A sprung pin locks the tail boom into the pod of a model aeroplane. The owner lifts it with two fingers to take the boom out; this part is what the fingers hold.
- The pin's stem is 3 across, with a slightly chamfered end. With the lock shut it stands 6 above the top of its guide, which is the datum.
- The part must not rest on the guide, or the pin won't seat fully.
- It sits over a round hole in the pod's back, 12 across, roughly level with the guide's top, and must be able to move in that hole without rubbing.
- Lift: 3.5, against a spring of 3 to 5 N.
- It is fitted once, before the pod is closed, and never comes off.
- Outdoors, handled with cold or gloved fingers.
- One per aeroplane, 6,000 a year.

A pull of 5 N is small, so grip and fit decide the shape. I mould a small block in ABS, 7.6 x 9 at the foot and 8 tall. Two flat sides give fingers more hold than a round button. Its rounded corners stay within a circle of 10.8, so it moves freely in the 12 mm hole.

The blind bore is 5.8 deep. The stem stands 6 out of its guide and bottoms in the bore, so the knob hangs 0.2 above the guide and the pin always seats first. The bore tapers from 3.15 to 3.03, which centres the stem and leaves a film for glue. Over some 55 mm² of bonded surface, 5 N is only 0.09 MPa.

Between 1.4 and 3.8 of plastic stays round the bore, so the block moulds without a thick lump. The sides taper by 1 degree to leave the mould. A shallow vee crosses the top.

The part in CadQuery (millimetres):

```python
"""Lock knob. z runs up from its foot, which hangs 0.2 above the guide's top."""

import cadquery as cq

DRAFT, PIN_DRAFT = 1, 0.6  # mouldings: walls, and ribs and bores
LOCK_STEM = 3

KNOB_IN = 5.8


def make_lock_knob():
    outline = cq.Sketch().rect(7.6, 9).vertices().fillet(1.2)
    knob = cq.Workplane("XY").placeSketch(outline).extrude(8, taper=DRAFT)
    groove = cq.Workplane("YZ").polyline([(-1.2, 8.1), (0, 7.2), (1.2, 8.1)]).close().extrude(5, both=True)
    bore = cq.Workplane("XY").circle((LOCK_STEM + 0.15) / 2).extrude(KNOB_IN, taper=PIN_DRAFT)
    return knob.cut(groove).cut(bore)


result = make_lock_knob()
```
